The rear of a mobile robot's electrics cabinet needs a removable outer panel that also presents two controls.

- Heights are from the floor; sideways distances are from the middle, seen from above with the front toward you, right positive.
- It covers 382 to 755 mm. The cabinet is 640 mm wide with 80 mm corner radii, and 1.5 mm side panels end 89.25 mm ahead of the rear face.
- Two frame posts have M4 threads at 180 and 220 mm on both sides, at 433 and 700 mm height. The screws have wide cover heads.
- A stop button sits in a plastic pocket, 81.2 mm wide and 117.2 high with 6.6 mm corners, centred at 676 mm. The pocket's flange lies behind the panel, held by nuts on four M4 studs. These stand 25 mm to each side of the middle on two separate steel strips, 76 x 14 x 1.5 mm, which are spot-welded to the panel's back at 607 and 745 mm height.
- A keypad, 96 x 56 mm, is centred 108 mm to the right at the same height. It has a 10 mm lead spigot, and M4 studs 36 mm to each side of it.
- The button is struck by hand in an emergency.
- Build rate: 100 vehicles a year.

Two controls and a shape with two round corners have to come from one removable panel. I cut it flat by laser, with all openings, then roll the corners. The sheet is 1.5 mm DC01, powder-coated, so it lies flush with the side panels. Its legs end 0.5 mm short of them.

The pocket's opening is 82 x 118 mm with 7 mm corners, 0.4 mm clear all round. It lies in the flat middle, well away from the rolled corners. The two stud strips are welded on before coating, with their studs masked; through them a blow on the button passes from the pocket into the sheet. The keypad needs an 11 mm hole for its spigot and two of 4.5 mm for its studs.

Eight 7 mm holes, in pairs at the posts, take M4 screws with 1.5 mm of room to set the seams. The upper pairs are only 24 mm above the button's middle, so a blow on it goes into the posts at nearly its own height.

CAD program (CadQuery, mm):

```python
"""Cabinet back."""

import cadquery as cq

HALF_W, HALF_L, CORNER = 320, 465, 80
SKIN = 1.5
SEAM = 0.5
SKIN_HOLE = 7
CABINET_Z = 382
DECK_Z = 756
PAIR = 20  # a pair of screws at each post
SEAM_Y = 376
BACK_POST_X = 200
CABINET_SCREW_Z = (433, 700)
STOP_CUP = (118, 82)
CABINET_STOP = (-329, 676)
KEYPAD_X = 108
KEYPAD_STUD_X = 36
CLEAR = {2.5: 2.9, 3: 3.4, 4: 4.5, 5: 5.5, 6: 6.6, 8: 9, 10: 11}
BOTH = (1, -1)

CABINET_SCREWS = [(s * BACK_POST_X + t * PAIR, z) for s in BOTH for t in BOTH for z in CABINET_SCREW_Z]


def rounded_block(half_w, y1, radius):
    """A block from the seam to y1, with its two back corners rounded."""
    y0 = SEAM_Y + SEAM / 2
    return (
        cq.Workplane("XY", origin=(0, (y0 + y1) / 2, CABINET_Z))
        .rect(2 * half_w, y1 - y0)
        .extrude(DECK_Z - 1 - CABINET_Z)
        .edges("|Z and >Y")
        .fillet(radius)
    )


def make_cabinet_back():
    # A U of sheet round the back, as far as the seam
    part = rounded_block(HALF_W, HALF_L, CORNER).cut(rounded_block(HALF_W - SKIN, HALF_L - SKIN, CORNER - SKIN))

    # The outer face of the back, seen in (x, z) and cut inwards
    back = cq.Plane(origin=(0, HALF_L, 0), xDir=(1, 0, 0), normal=(0, -1, 0))
    part = part.copyWorkplane(cq.Workplane(back)).pushPoints(CABINET_SCREWS).circle(SKIN_HOLE / 2).cutBlind(SKIN)

    stop_cup = cq.Sketch().rect(STOP_CUP[1], STOP_CUP[0]).vertices().fillet(7)
    part = part.copyWorkplane(cq.Workplane(back)).center(0, CABINET_STOP[1]).placeSketch(stop_cup).cutBlind(SKIN)

    part = part.copyWorkplane(cq.Workplane(back)).pushPoints([(KEYPAD_X, CABINET_STOP[1])]).circle(11 / 2).cutBlind(SKIN)
    studs = [(KEYPAD_X + s * KEYPAD_STUD_X, CABINET_STOP[1]) for s in BOTH]
    return part.copyWorkplane(cq.Workplane(back)).pushPoints(studs).circle(CLEAR[4] / 2).cutBlind(SKIN)


result = make_cabinet_back()
```
